We need the long side wall of a pallet carrier's frame, one design for left and right, 80 a year. y is forward from mid-length, heights are from the floor.

It stands on a floor plate, top at 40, with slots 40.4 x 4.4 at y ±312, and runs between end walls at y ±528. A rail lies on it at 254 for y ±376; beyond that it may reach 269. A motor passes through at y 0 and needs 130 mm width up to 172, where the upper corners may have a radius of up to 20 mm. A pivot post, 130 wide with its top at 236, stands in it at y -220; it is 10 thick and welded in.

From y 346 to 528 at both ends castors pass below. The front axle must be stopped at 170.3. The rear castor's pad must be stopped at 158.8 at y -466 and 159.8 at y -490.

Loads: 2.05 kN down at y ±225, 3.7 kN up at the post, and up to 2.4 kN up at y 437 in a hard stop. A motor driver hangs on M5 screws at y 157 and 295, heights 170 and 230.

Nearly everything here is an opening, so the question is what metal remains. The weakest place is over the motor: a strip from 172 to 254. At the window's rear edge the moment is 2.4 kN x 502 mm less 2.05 kN x 290 mm, about 610 N m. On 4 x 82 mm that makes some 136 MPa, before the rail helps. So 4 mm S355 is enough, laser cut, tapped and welded in. The window's upper corners have a 20 mm radius.

The stops cost nothing extra. The front arch is cut at 170.3, where the axle meets it. The rear arch is at 164, with a short tooth that reaches down to the castor's pad.

The post's notch has 0.2 mm of play each side, and 18 mm of web stays above it. Alone, that strip would yield at 77 N m, and the moment there is some 665 N m. So the post must be welded to the web down both sides, over its full height, to carry the moment across the notch. Two tabs find the floor's slots. All threads go right through, so the same plate serves left and right. It also has holes for cables, cable trays and lift sensors.

The model, in build123d:

```python
"""Web. The castors pass below its ends. The front axle stops on its front arch, and the rear castor's pad on a tooth in its rear one."""

import math
from build123d import *

DECK_TOP = 275
DECK_T = 3
DECK_Z = DECK_TOP - DECK_T
SKIRT_Z = 32
PANEL_T = 2
WALL = 3
CAP_AT = (302, -356)
FLOOR_Z = SKIRT_Z + PANEL_T
FLOOR_T = 6
FLOOR_TOP = FLOOR_Z + FLOOR_T
WEB_X, WEB_T = 235, 4
BULKHEAD_Y = 342
END_WALL_Y = 528
BAY_Y = BULKHEAD_Y + WEB_T
WING_TOP = DECK_Z - WALL - 0.2
TAB_L, TAB_H, TAB_PLAY = 40, 4, 0.2
WEB_TABS = (-312, 312)
PLATE_T = 8
PLATE_Z = DECK_Z - PLATE_T
RAIL_T = 10
RAIL_EAR_W = 40
RAIL_Z = PLATE_Z - RAIL_T
MOTOR_WINDOW = (130, 172)  # in the web: wide, top
LANE = (35, 63)
LANE_R = 9
DUCT_Z = 156
DUCT_BACK = 34
DUCT_HOLES = [(y, DUCT_Z + DUCT_BACK - 8) for y in (-135, -80, 80, 135)]
WEB_LEAD, DRIVER_LEAD = (120, 130), (222, 116)  # y and z where the cables of a side stop and of a wheel's driver pass the web
NOSE_HOLE_D = 25
CASTOR_H = 138
PAD_T = 10
PAD_TOP, ARCH_Z = CASTOR_H + PAD_T, 164  # the arch is the roof of a rear castor's housing
SWING, SWING_Z = 1.5, 80  # it follows 11.8 mm of twist between the castors
SWING_TOP = 164
WHEEL_D = 200
AXLE_Z = WHEEL_D / 2
PIVOT_Y, ROCK = -220, 2.5  # a wheel rises and falls by 9.6 mm
POST_W = 130
POST_TOP = 236
STOP_TOOTH = (-466, -490)
STROKE = 168
COLUMN_Y = 315
COLUMN_Z = 62
GUIDE_Z = COLUMN_Z + STROKE
LIMIT_Z = (COLUMN_Z - 2, GUIDE_Z - 7)
LIMIT_D = 12
DRIVER_HOLES = (60, 138)
WHEEL_DRIVER_AT = (226, 200)


def grid(size, at=(0, 0)):
    """The corners of a rectangle about a point."""
    return [(at[0] + i * size[0] / 2, at[1] + j * size[1] / 2) for i in (-1, 1) for j in (-1, 1)]


def holes(d, points):
    """Round holes, to be taken out of a sketch."""
    with BuildSketch() as circles:
        with Locations(*points):
            Circle(d / 2)
    return circles.sketch


def swung(z, pivot_z, reach, angle):
    """The height of a level face, so far from its pivot, when it has swung up through the angle."""
    return pivot_z + (z - pivot_z) / math.cos(math.radians(angle)) + reach * math.tan(math.radians(angle))


WHEEL_DRIVER_SCREWS = grid(DRIVER_HOLES[::-1], WHEEL_DRIVER_AT)

def half(side, arch_z, tooth=()):
    step = RAIL_EAR_W / 2 + 1 - CAP_AT[1]
    corners = [(MOTOR_WINDOW[0] / 2, MOTOR_WINDOW[1]), (MOTOR_WINDOW[0] / 2, FLOOR_TOP), (BAY_Y, FLOOR_TOP), (BAY_Y, arch_z), *tooth,
               (END_WALL_Y, arch_z), (END_WALL_Y, WING_TOP), (step, WING_TOP), (step, RAIL_Z)]
    return [(side * y, z) for y, z in corners[::side]]

tip = [(-y, swung(PAD_TOP, AXLE_Z, PIVOT_Y - y, ROCK)) for y in STOP_TOOTH]
with BuildPart() as web:
    with BuildSketch(Plane.YZ) as side:
        Polygon(*half(1, swung(SWING_TOP, SWING_Z, WEB_X + WEB_T, SWING)), *half(-1, ARCH_Z, [(tip[0][0] - 6, ARCH_Z), *tip, (tip[1][0] + 6, ARCH_Z)]), align=None)
        fillet(side.vertices().filter_by(lambda v: abs(v.Y - MOTOR_WINDOW[1]) < 0.1), 20)
        with Locations(*[(y, FLOOR_TOP - TAB_H / 2) for y in WEB_TABS]):
            Rectangle(TAB_L, TAB_H)
        with Locations((PIVOT_Y, POST_TOP)):
            Rectangle(POST_W + 2 * TAB_PLAY, POST_TOP, align=(Align.CENTER, Align.MAX), mode=Mode.SUBTRACT)
        with Locations(DRIVER_LEAD):
            RectangleRounded(*LANE[::-1], LANE_R, mode=Mode.SUBTRACT)
        add(holes(NOSE_HOLE_D, [WEB_LEAD]), mode=Mode.SUBTRACT)
        add(holes(LIMIT_D + 0.5, [(COLUMN_Y, z) for z in LIMIT_Z]), mode=Mode.SUBTRACT)
        add(holes(4, DUCT_HOLES), mode=Mode.SUBTRACT)
        add(holes(5, WHEEL_DRIVER_SCREWS), mode=Mode.SUBTRACT)
    extrude(amount=WEB_T)

result = web.part
```
